Front lid of a switch's drive module, 36 mm wide. Heights and widths are from the spindle's axis, depths from the mounting plane.

- Case: nose ±57.3 high, to depth 50; seam at 41. M2.5 screws at (14.2, 12.2) and diagonally opposite.
- Spindle: 16 mm journal, flange's rear face at depth 79.2; cam, 30 mm, front at 71.5.
- Two 4 mm spring anchor pins at heights ±45.5, ending at 72.5; 203 N outward on each. In Off they also stop the drive, which pulls them toward the spindle.
- Cam's stop lug, radius 10.2 to 15, depth 71.5 to 76.5: 800 N in On, 5° left of top.
- Two 3 mm sliding plates, depth 68.3 to 71.3, above and below the cam.
- Lock finger fixed at (12.8, −32) and (12.8, −40); 5.5 mm bolt enters at (12.8, 0).
- Two auxiliary switches hook on in front, heights 30 to 50, reaching fingers at ±11 to 13.3, height 34.5 to 40.4.
- Neighbour's 6.8 mm peg: left side, height 15, depth 68.
- Flame-retardant, insulating; 20,000 a year.

So many seats in one insulating piece point to a moulding. I use PA6-GF30 V0 for stiffness under the spring load, with 2 mm walls (the top one thins to 1.4 mm toward the front), pulled to the front; only the peg hole in the left side needs a core pin.

The spindle runs in a 16.2 mm bore, 7.3 mm long, in a boss that ends 0.2 mm in front of the cam. The anchor pins sit in bosses reaching back to depth 67. Two ribs tie each boss to the end wall, so the 203 N goes into the wall and not into bending the boss. When the drive stops in Off, the same ribs hold the boss back in tension, and its 11 mm width backs up the 1.9 mm left between the hole and the spindle side. How hard that blow is remains open: switching trials on the first mouldings must show that the bosses don't crack. In front of each pin's end the hole runs on as a narrower core to depth 77, which keeps the section even.

The stop for the cam's lug is a 2.5 mm rib with a buttress behind it, since a lone rib would have to take 800 N in bending.

Short rails guide the sliding plates. Two 2.5 mm pegs take the lock finger and are heat-staked, which saves screws. Raised bands in front carry slits for the auxiliary switches' hooks, and windows between the bands let the switches reach the fingers.

Above the hook slits a solid upper band would be 4.5 mm thick against 2 mm walls, and would sink or form voids. So a 1.5 mm slot cores it from behind on each side, at widths 5.1 to 14.7 and heights 51 to 52.5, to depth 82. It goes no deeper, since only 1.5 mm is left behind the hooks' seats. Beside the seats that leaves 3.5 mm in front of the slot, where a slight sink mark may still show. In the lower band a pocket to depth 81.5 alone would leave 4 mm in front of it at widths 4 to 13.5, below the groove. There the pocket goes on to depth 83.5 between heights 20.8 and 22.7, which leaves 2 mm.

CAD program (CadQuery, mm):

```python
"""Lid."""

from math import radians, tan
import cadquery as cq

PITCH = 36
WALL, DRAFT, PLAY, ROUND = 2, 0.5, 0.2, 0.6
SIDE = PITCH / 2
INNER = SIDE - WALL
LABEL_SINK = 0.4
SHAFT_DEPTH = 32.5
DOWELS = [(SHAFT_DEPTH, 27, 5), (68, 15, 7)]
CASE_END = 59.5
SEAM = 41
NOSE = 50
RAIL, RAIL_HEIGHTS = (13.3, 15.6), (25, 39)
LID_FRONT, BAND_FRONT, LID_TOP, LID_RIM = 79, 85.5, 58.5, 15.5  # between its rims the lid's top falls toward the front
UPPER_BAND = [(-15.5, 15.5, 46, 54), (-16.7, 16.7, 50.5, 54), (-5, 5, 46, LID_TOP)]  # overlapping boxes
LOWER_BAND = [(-15.5, 6, 16.4, 32.2), (-15.5, 15.5, 19, 32.2)]
BAND_CORES = [((-2.2, 2.2, 49.6, 56.8), 83.5), ((-13.5, 4, 18.4, 22.7), 83.5), ((-13.5, 13.5, 20.8, 28.5), 81.5),
              ((-6, 6, 28.2, 30.5), 83.5), ((3, 13.5, 20.8, 22.7), 83.5),
              ((5.1, 14.7, 51, 52.5), 82), ((-14.7, -5.1, 51, 52.5), 82)]  # box, depth; the last two lie above the hook slits
BAY_WINDOWS = [(5.5, 8.7, 33.5, 45), (10.5, 13.8, 33.5, 45)]
HOOK_SLITS = [(5.5, 13.3, 47.8, 49.5), (7.6, 12.6, 29.8, 31)]
HOOK_SEATS = [(6, 7.9, 49, 52), (11.4, 13.3, 49, 52), (5.5, 13.3, 45.5, 48), (7.6, 12.6, 30.5, 33)]
BAND_GROOVE, BAND_SINK = (-13.6, 13.6, 24.2, 26.8), 2
BLOCK_GROOVE = (-0.6, 0.6, 58, 60)
LID_LABELS = [(-16.3, 16.3, -57, -30), (-16.3, 16.3, -24.6, 9)]
LID_SCREW, LID_SCREW_SEAT = (14.2, 12.2), 75.5
LOCK_X = 12.8
LOCK_D = 6
LOCK_BOSS = 3
LOCK_PEGS, LOCK_PEG_D, STAKE_D, STAKE = (-32, -40), 2.5, 4, 1.5
FLANGE_D = 21.4
JOURNAL_D = 16
TOGGLE_DEPTH = 58.5
ANCHOR = 45.5
ANCHOR_D = 4
ANCHOR_LENGTH = 28
ANCHOR_BOSS = 8
ANCHOR_BOSS_END = 67
ANCHOR_BOSS_WIDTH, ANCHOR_RIB_AT = 11, 4  # broad, since in Off the anchor pins also stop the drive
CAM_FRONT = 71.5
ON_STOP = 95
ON_RIBS = [(9, 15.5, -2.5, 0), (12, 14.5, -9, -1)]
SLIDE_BACK = 68.3
SLIDE = 3
PLUNGER_RAIL = (6, 7.4, -39, -22)


def block(box, start, end):
    """The box x0, x1, y0, y1 extruded along Z from start to end, narrowing by the draft angle."""
    x0, x1, y0, y1 = box
    return (
        cq.Workplane("XY", origin=((x0 + x1) / 2, (y0 + y1) / 2, start))
        .rect(x1 - x0, y1 - y0)
        .extrude(end - start, taper=DRAFT)
    )


def disc(diameter, start, end, centres=((0, 0),), angle=DRAFT):
    """Round posts along Z from start to end, narrowing by the draft angle."""
    height = abs(end - start)
    cone = cq.Solid.makeCone(
        diameter / 2,
        diameter / 2 - height * tan(radians(angle)),
        height,
        cq.Vector(0, 0, start),
        cq.Vector(0, 0, end - start),
    )
    return cq.Workplane("XY").newObject([cone.moved(cq.Location((x, y, 0))) for x, y in centres])


def twice(body, about="XZ"):
    return body.mirror(about, (0, 0, 0), union=True)


staked = True

inside, screws = LID_FRONT - WALL, [LID_SCREW, (-LID_SCREW[0], -LID_SCREW[1])]
pegs, peg_end = [(LOCK_X, height) for height in LOCK_PEGS], inside - LOCK_BOSS
anchors = [(0, ANCHOR), (0, -ANCHOR)]

lid = (
    cq.Workplane("XY", origin=(0, 0, SEAM))
    .placeSketch(cq.Sketch().rect(PITCH, 2 * CASE_END).vertices().fillet(1))
    .extrude(LID_FRONT - SEAM, taper=DRAFT)
    .faces(">Z")
    .edges()
    .fillet(0.5)
)
# a drafted hollow with rounded corners
room = block((-INNER, INNER, WALL - CASE_END, CASE_END - WALL), SEAM, inside).edges("not <Z").fillet(ROUND)
lid = lid.cut(room)
lid = lid.cut(block((-PITCH, PITCH, WALL - CASE_END, CASE_END - WALL), SEAM, NOSE - INNER * tan(radians(DRAFT))))
lid = lid.cut(
    cq.Workplane("YZ", origin=(-LID_RIM, 0, 0))
    .polyline([(CASE_END, SEAM), (CASE_END, LID_FRONT), (LID_TOP, LID_FRONT)])
    .close()
    .extrude(2 * LID_RIM)
)

# bosses and rails inside
lid = lid.union(disc(JOURNAL_D + 3.2, inside, CAM_FRONT + PLAY))
lid = lid.union(disc(6.8, inside, LID_SCREW_SEAT - 2.5, screws))
anchor_boss = (-ANCHOR_BOSS_WIDTH / 2, ANCHOR_BOSS_WIDTH / 2, ANCHOR - ANCHOR_BOSS / 2, ANCHOR + ANCHOR_BOSS / 2)
lid = lid.union(twice(block(anchor_boss, inside, ANCHOR_BOSS_END)))
for x in (-ANCHOR_RIB_AT, ANCHOR_RIB_AT):
    lid = lid.union(twice(block((x - WALL / 2, x + WALL / 2, ANCHOR + 3, CASE_END - 1), inside, ANCHOR_BOSS_END)))
for rail in [(RAIL[0] + 1, INNER + 0.5, *RAIL_HEIGHTS), PLUNGER_RAIL]:
    lid = lid.union(twice(block(rail, inside, SLIDE_BACK + SLIDE + PLAY), "YZ"))
for rib in ON_RIBS:
    lid = lid.union(block(rib, inside, CAM_FRONT + 2 * PLAY).rotate((0, 0, 0), (0, 0, 1), ON_STOP))
lid = lid.union(
    cq.Workplane("XY", origin=(0, 0, inside)).pushPoints(pegs).circle(LOCK_PEG_D / 2).extrude(peg_end - inside)
)
head = STAKE_D if staked else LOCK_PEG_D  # the pegs are heat-staked over the lock finger
lid = lid.union(
    cq.Workplane("XY", origin=(0, 0, peg_end))
    .pushPoints(pegs)
    .circle(head / 2)
    .extrude(-STAKE * (STAKE_D / head) ** 2)
)
lid = lid.cut(disc(ANCHOR_D + 0.1, ANCHOR_BOSS_END, TOGGLE_DEPTH + ANCHOR_LENGTH / 2 + 0.1, anchors))

# bay for two auxiliary switches
for box in UPPER_BAND + LOWER_BAND:
    lid = lid.union(block(box, LID_FRONT - 1, BAND_FRONT))
# pockets that thin the raised bands and the anchor bosses from behind
for box, depth in BAND_CORES:
    lid = lid.cut(block(box, inside, depth))
lid = lid.cut(disc(ANCHOR_D - 0.5, ANCHOR_BOSS_END, inside, anchors))
for window in BAY_WINDOWS:
    lid = lid.cut(twice(block(window, LID_FRONT, inside), "YZ"))
for slit in HOOK_SLITS:
    lid = lid.cut(twice(block(slit, BAND_FRONT, inside), "YZ"))
for seat in HOOK_SEATS:
    lid = lid.cut(twice(block(seat, BAND_FRONT, BAND_FRONT - BAND_SINK), "YZ"))
lid = lid.cut(block(BAND_GROOVE, BAND_FRONT, BAND_FRONT - BAND_SINK))
lid = lid.cut(block(BLOCK_GROOVE, BAND_FRONT, LID_FRONT))
flange = disc(FLANGE_D, LID_FRONT, LID_FRONT - LABEL_SINK, angle=-DRAFT)
for label in LID_LABELS:
    lid = lid.cut(block(label, LID_FRONT, LID_FRONT - LABEL_SINK).cut(flange))
lid = lid.cut(disc(JOURNAL_D + PLAY, LID_FRONT, CAM_FRONT))
lid = lid.cut(disc(LOCK_D, LID_FRONT, inside, [(LOCK_X, 0)]))
lid = lid.cut(disc(4.8, LID_FRONT, LID_SCREW_SEAT, screws))
lid = lid.cut(disc(2.8, LID_SCREW_SEAT, LID_SCREW_SEAT - 2.5, screws))
depth, height, diameter = DOWELS[1]
lid = lid.cut(
    cq.Workplane("YZ", origin=(-SIDE, height, depth)).circle((diameter + PLAY) / 2).extrude(SIDE + 0.5 - INNER)
)

result = lid
```
